Two horizontal plates form a walking robot's hull, with hip servos between them. This part closes the side between a middle and a corner servo and keeps the plates apart. Datum: hull centre at half height; x outward, y toward the corner.

1. The plates' inner faces are at z = ±16.
2. Their edge runs through (54.5, 16.5), (42, 29), (42, 48) and (50, 70); stay inside it.
3. M2 screws come through both plates at (43.4, 18.4) and (35.3, 38.5), from above and below.
4. Two flat servo leads, 8.6 mm high together, pass at half height at one end or the other, depending on the corner.
5. The same part must serve all four corners, which are mirror images.
6. It sees only handling loads, indoors.
7. The yearly need is 1,600.

One part for four mirrored corners has to be symmetrical about its half height, so that it can be turned over. That settles most of the shape.

It is a strip of 1.5 mm aluminium, laser-cut and bent twice to follow the plates' edge, half a millimetre inside it on the middle straight. Four tabs, 9 mm wide, fold inward: two above and two below, on the first two straights, where the screws are. Each has a 3.6 mm seat for an M2 clinch nut, because the sheet is too thin to tap.

The tabs' outer faces are 32 mm apart and set the plates' distance. The wall between them is only 31.6 mm high, so its cut edges stay clear and the plates rest on the tabs.

Both ends have a notch that narrows from 18 to 10 mm. Only one of them passes leads at any corner, but with both the part fits everywhere.

The part in FreeCAD (millimetres):

```python
"""Hull wall. Closes the hull between two hip servos, and holds the plates apart."""

import math
import FreeCAD as App
import Part
from FreeCAD import Vector

SHEET = 1.5
RELIEF = 1.5  # width of the slit beside a flange
M2_SEAT = 3.6
LARGE = dict(nose=10.1, tail=35.1, half=12.35, face=16, band=17.5, band_half=6.3, band_end=33.5, holes=(8.3, 32.75), across=10.25, seams=(5.5, -7.5), recess=0.2)
WALL_LINE = [(54, 16.5), (41.5, 29), (41.5, 48), (49.5, 70)]
WALL_TAB, WALL_TAB_REACH, WALL_SCREW_IN = 9, 9, 6.2


def outline(*points):
    """A flat face through the points. A third number rounds that corner."""
    corners = []
    for before, here, after in zip(points[-1:] + points[:-1], points, points[1:] + points[:1]):
        at = Vector(*here[:2])
        if len(here) == 2:
            corners.append([at])
            continue
        back, on = (Vector(*before[:2]) - at).normalize(), (Vector(*after[:2]) - at).normalize()
        half = back.getAngle(on) / 2
        run, sag = here[2] / math.tan(half), here[2] / math.sin(half) - here[2]
        corners.append([at + back * run, at + (back + on).normalize() * sag, at + on * run])
    edges = []
    for corner, following in zip(corners, corners[1:] + corners[:1]):
        if len(corner) == 3:
            edges.append(Part.Arc(*corner).toShape())
        if (following[0] - corner[-1]).Length > 1e-6:
            edges.append(Part.LineSegment(corner[-1], following[0]).toShape())
    return Part.Face(Part.Wire(edges))


def mirrored_x(points):
    """The points, and their images in x = 0 on the way back."""
    return [*points, *((-p[0], *p[1:]) for p in reversed(points))]


def mirrored_y(points):
    """The points, and their images in y = 0 on the way back."""
    return [*points, *((p[0], -p[1], *p[2:]) for p in reversed(points))]


def slab(face, amount):
    """A face in the XY plane, extruded by the amount both up and down."""
    return face.translated(Vector(0, 0, -amount)).extrude(Vector(0, 0, 2 * amount))


def placed(shape, placement):
    """A copy of the shape, moved by the placement."""
    return shape.transformed(placement.toMatrix())


def bent(points, t=SHEET):
    """The section of bent sheet. The points are the corners of one face, and the metal lies to their left."""
    line = [Vector(*p) for p in points]
    lefts = [Vector(a.y - b.y, b.x - a.x, 0).normalize() for a, b in zip(line, line[1:])]
    near, far = [], []
    for at, a, b in zip(line, lefts[:1] + lefts, lefts + lefts[-1:]):
        other, turn = at + (a + b) * (t / (1 + a.dot(b))), a.cross(b).z
        radii = ((), ()) if abs(turn) < 1e-9 else ((2 * t,), (t,)) if turn > 0 else ((t,), (2 * t,))
        near.append((at.x, at.y, *radii[0]))
        far.append((other.x, other.y, *radii[1]))
    return outline(*near, *reversed(far))


def flange(width, reach, corner, t=SHEET, root=2):
    """A square flange. Its outside corner is the Y axis: it leaves a face that lies at -X under z = 0, and hangs down."""
    section = slab(bent([(0, -reach), (0, 0), (-2 * t - root, 0)], t), width / 2)
    front = slab(outline(*mirrored_x([(width / 2, 1), (width / 2, -reach, corner)])), 20)
    to_xz = App.Placement(Vector(), App.Rotation(Vector(1, 0, 0), 90))
    to_yz = App.Placement(Vector(), App.Rotation(Vector(1, 1, 1), 120))
    return placed(section, to_xz).common(placed(front, to_yz))


def relief(width, t=SHEET, slit=RELIEF):
    """What a face gives up for such a flange, with a slit on each side."""
    depth = 2.5 * t
    return slab(outline(*mirrored_y([(3, width / 2 + slit), (-depth, width / 2 + slit, 0.5)])), t + 0.2)


def edge_at(origin, outward, normal):
    """Where a flange stands: on the outside corner, with the way out of the face and the face's outside."""
    x, z = Vector(*outward).normalize(), Vector(*normal).normalize()
    return App.Placement(Vector(*origin), App.Rotation(x, z.cross(x), z, "ZXY"))


WALL_TABS = [edge_at(((a[0] + b[0]) / 2, (a[1] + b[1]) / 2, side * LARGE["face"]), (0, 0, side), (b[1] - a[1], a[0] - b[0], 0))
             for a, b in zip(WALL_LINE[:2], WALL_LINE[1:3]) for side in (1, -1)]

half = LARGE["face"]
wall = slab(bent(WALL_LINE), half - 0.2)
for end, inner in ((WALL_LINE[0], WALL_LINE[1]), (WALL_LINE[3], WALL_LINE[2])):
    along = Vector(*end) - Vector(*inner)
    notch = slab(outline(*mirrored_y([(1, 10.1), (-3.5, 5, 1)])), SHEET)
    wall = wall.cut(placed(notch, edge_at(end, along, along.cross(Vector(0, 0, 1)))))

tab = flange(WALL_TAB, WALL_TAB_REACH, 2.5)
screw = Part.makeCylinder(M2_SEAT / 2, 2 * SHEET, Vector(-SHEET, 0, -WALL_SCREW_IN), Vector(1, 0, 0))
wall = wall.cut([placed(relief(WALL_TAB), at) for at in WALL_TABS])
wall = wall.fuse([placed(tab, at) for at in WALL_TABS]).removeSplitter()
wall = wall.cut([placed(screw, at) for at in WALL_TABS])

result = wall.removeSplitter()
Part.show(result)
```
